A robot arm stands on a steel skid that has no holes, and under each corner of its cast foot a pad gives a firm landing and takes the holding-down screw, which is of class 12.9 and passes an 18 mm hole in the foot. Measured from that M16 screw, the foot's corner reaches 72 mm to each of its two outer edges, and the screw's end comes 19 mm below the foot's underside. The neighbouring screws are 350 mm away. Along one side of the foot, both corners also have a reamed 12 mm hole for a locating pin, 50 mm from the screw toward that side's edge and 25 mm toward the other corner. When the arm runs into its shoulder stop, up to 16 kN m tilts the robot, which pulls or presses a pad with up to 16 / (0.35 x √2) = 32 kN when the tilt runs along the diagonal. Coolant and chips lie on the skid. 1600 are needed a year.

The skid has no holes, so the pad is welded on; it must also hold an M16 thread and carry the foot's corner. S235 plate welds without preheating and is cut by laser, so the only other work is tapping and paint.

The 20 mm thickness follows from the screw: its end stays 1 mm above the skid, and 19 mm of thread carries its preload. That must exceed the pull of 32 kN, or the foot lifts off the pad: 50 kN will do, from 0.2 x 50,000 x 0.016 = 160 N m. Counting half of the thread's cylinder, 50,000 / (π x 16 x 19 / 2) = 105 MPa in shear, about four fifths of what this steel bears. The usual torque of a 12.9 screw, some 350 N m, would overload the thread, so the installation drawing must limit it to 160 N m.

The pad is 150 mm square with the thread in its middle. Each side lies 75 mm from the screw, so the foot's corner is supported to its edges with 3 mm to spare. The weld may shift the thread by only 1 mm, which is the screw's play in the foot's hole, so the four pads are tacked in place on a template. Being symmetrical, it can't be welded on the wrong way round. The corners have a 12 mm radius, so the weld runs round them without a stop.

Two of the four pads need a hole for a locating pin. Made beforehand, it could lie 1 mm off the foot's hole after welding, and the pin wouldn't enter. The installation drawing must therefore have it drilled and reamed to 12 mm, 15 mm deep, through the foot's own hole once the robot stands aligned, so all pads are still made alike.

CAD program (build123d, mm):

```python
"""Foot pad. Two of the four get a hole for a locating pin on site, reamed through the foot."""

from build123d import *

CENTRE = [(0, 0)]


def grid(width, height):
    return [(sx * width / 2, sy * height / 2) for sx, sy in ((1, 1), (-1, 1), (-1, -1), (1, -1))]


PAD_T = 20  # the pads under the feet are welded to the skid, which is left out
PAD = 150


def outline(corners, plane=Plane.XY):
    """A polygon; a corner with a third number is rounded to that radius."""
    flat = [corner[:2] for corner in corners]
    clockwise = sum(a[0] * b[1] - a[1] * b[0] for a, b in zip(flat, flat[1:] + flat[:1])) < 0
    with BuildSketch(plane) as shape:
        Polygon(*(flat[::-1] if clockwise else flat), align=None)
        for x, y, *radius in corners:
            if radius:
                fillet(shape.vertices().sort_by_distance((x, y, 0))[0], radius[0])
    return shape.sketch


def rounded(width, height, radius, plane=Plane.XY):
    return outline([(x, y, radius) for x, y in grid(width, height)], plane)


def pierce(d, points=CENTRE, plane=Plane.XY):
    """Holes right through."""
    with Locations(*[plane.location * Pos(x, y) for x, y in points]):
        Hole(d / 2)


with BuildPart() as pad:
    extrude(rounded(PAD, PAD, 12), PAD_T)
    pierce(16)

result = pad.part
```
